- The part closes a water intake in the plastic side wall of an underwater robot, against netting and ropes of 16 mm and more.
- Datum: the middle of the intake, on the wall's outer face.
- Intake: 280 mm long, 130 mm high.
- The wall offers M5 threads at 152 mm fore and aft, 55 mm above and below.
- A thruster behind it draws through this opening and others, so it should stay as open as possible.
- If netting covers it, suction presses on it with up to 10 kPa.
- Ropes and netting slide along it; sea water to 100 m.
- Yearly need: 60.

Stainless 316 sheet, 4 mm thick and laser-cut, gives frame and bars in one flat piece, with no joints to corrode and little to catch a rope.

Six slots, 14 mm high and 274 long, run fore and aft, the way ropes slide. They stop a 16 mm rope and leave 63 per cent of the intake open. The bars between them are 8 mm wide.

Covered by netting, one bar carries 0.01 N/mm² × 22 × 274 = 60 N. Held at both ends, it bends with 60 × 274 / 12 = 1,370 N mm. Its section modulus is 8 × 4² / 6 = 21 mm³, so it sees 65 MPa, about a third of the steel's yield.

The plate is 328 x 146 mm, and overlaps the wall on all four sides. Its 5.5 mm screw holes lie 12 mm from the ends, clear of the slots, and the corners are rounded to 10 mm.

The laser leaves sharp edges, which would chafe netting and ropes and cut hands. So the edges of rim and slots are rounded to 0.5 mm on both faces after cutting. Those of the screw holes lie under the heads, and are only deburred.

The part in CadQuery (millimetres):

```python
"""Side grille. The robot's Y (forward) and Z (up) are drawn as X and Y: the intake's middle is at X = 570, Y = 330, and the wall's outer face at Z = 0."""

import cadquery as cq

SIDE_WINDOW = (430, 710, 265, 395)  # Y from, to; Z from, to
BAR_PITCH = 22
SIDE_GRILLE_T = 4
EDGE_ROUND = 0.5  # on rim and slots, both faces: the laser leaves them sharp
CLEARANCE = {3: 3.4, 4: 4.5, 5: 5.5, 6: 6.6, 8: 9, 10: 11, 12: 13.5, 16: 17.5}

SIDE_GRILLE_SCREWS = [(y, z) for y in (SIDE_WINDOW[0] - 12, SIDE_WINDOW[1] + 12) for z in (SIDE_WINDOW[2] + 10, SIDE_WINDOW[3] - 10)]

y0, y1, z0, z1 = SIDE_WINDOW
middle = ((y0 + y1) / 2, (z0 + z1) / 2, 0)

grille = (
    cq.Workplane("XY", origin=middle)
    .box(y1 - y0 + 48, z1 - z0 + 16, SIDE_GRILLE_T, centered=(True, True, False))
    .edges("|Z")
    .fillet(10)
    .faces(">Z")
    .workplane(origin=middle)
    .rarray(1, BAR_PITCH, 1, 6)
    .slot2D(y1 - y0 - 6, BAR_PITCH - 8)
    .cutThruAll()
    .faces("|Z")
    .edges()
    .fillet(EDGE_ROUND)
)

# The screw holes stay sharp: their edges lie under the heads.
result = (
    grille.faces(">Z")
    .workplane(origin=(0, 0, 0))
    .pushPoints(SIDE_GRILLE_SCREWS)
    .hole(CLEARANCE[5])
)
```
